If a robot's control fails, its turret must still stop turning. A stop hangs from the turret and meets a polyurethane buffer on either side of a lug on the base. Heights are below the turret's lower face.

- Socket in the turret: 20 H7, 30 mm deep, 190 mm from the turning axis, with an M8 thread 16 mm deep beyond it.
- Buffers: 30 mm across, centred 20 mm below the face.
- The base's column passes 14 mm inside the socket's axis, and a pad of the base passes 42 mm below the face.
- It must hold the drive's peak, 1,225 Nm, without yielding.
- In an unbraked blow at full speed, estimated at 30 kN, it may bend but must not come out.
- It is then replaced from below, with hand tools.
- 400 a year, in a dusty welding shop.

The drive's peak pushes with 1,225 / 0.19 = 6.4 kN, 20 mm below the socket's mouth: 129 Nm. A 20 mm sleeve with a 9 mm bore has a section modulus of about 750 mm³, so it sees 172 MPa, which C45 bears. The full-speed blow would ask for 800 MPa; the sleeve then bends and takes up energy that would otherwise go into the castings.

It is 64 mm long. Thirty sit in the socket and 34 hang out, which covers nearly the whole buffer and stays 8 mm above the pad.

An M8 × 70 screw runs through it into the turret and keeps it from dropping out. Its head sits in a 14 mm counterbore, 8 mm deep, flush with the end and reached from below. Both ends are chamfered. The sleeve is turned from bar in two chuckings and blackened against rust.

The model, in OpenSCAD:

```openscad
// Stop sleeve. z = 0 is its upper end, on the socket's floor, and z points down; the turret's lower face is at z = 30.

$fn = 96;

CLEARANCE = 9;  // M8
LEAD = 0.6;  // lead-in chamfer of seats and spigots
SLIP = 0.04;  // a spigot is this much under its H7 seat
STOP_D = 20;
STOP_LENGTH = 64;
STOP_GRIP = 56;
COUNTERBORE_R = 7;

module stop_sleeve() {
    r = (STOP_D - SLIP) / 2;
    rotate_extrude()
        polygon([
            [CLEARANCE / 2, 0],
            [r - LEAD, 0],
            [r, LEAD],
            [r, STOP_LENGTH - LEAD],
            [r - LEAD, STOP_LENGTH],
            [COUNTERBORE_R, STOP_LENGTH],
            [COUNTERBORE_R, STOP_GRIP],
            [CLEARANCE / 2, STOP_GRIP]
        ]);
}

stop_sleeve();
```
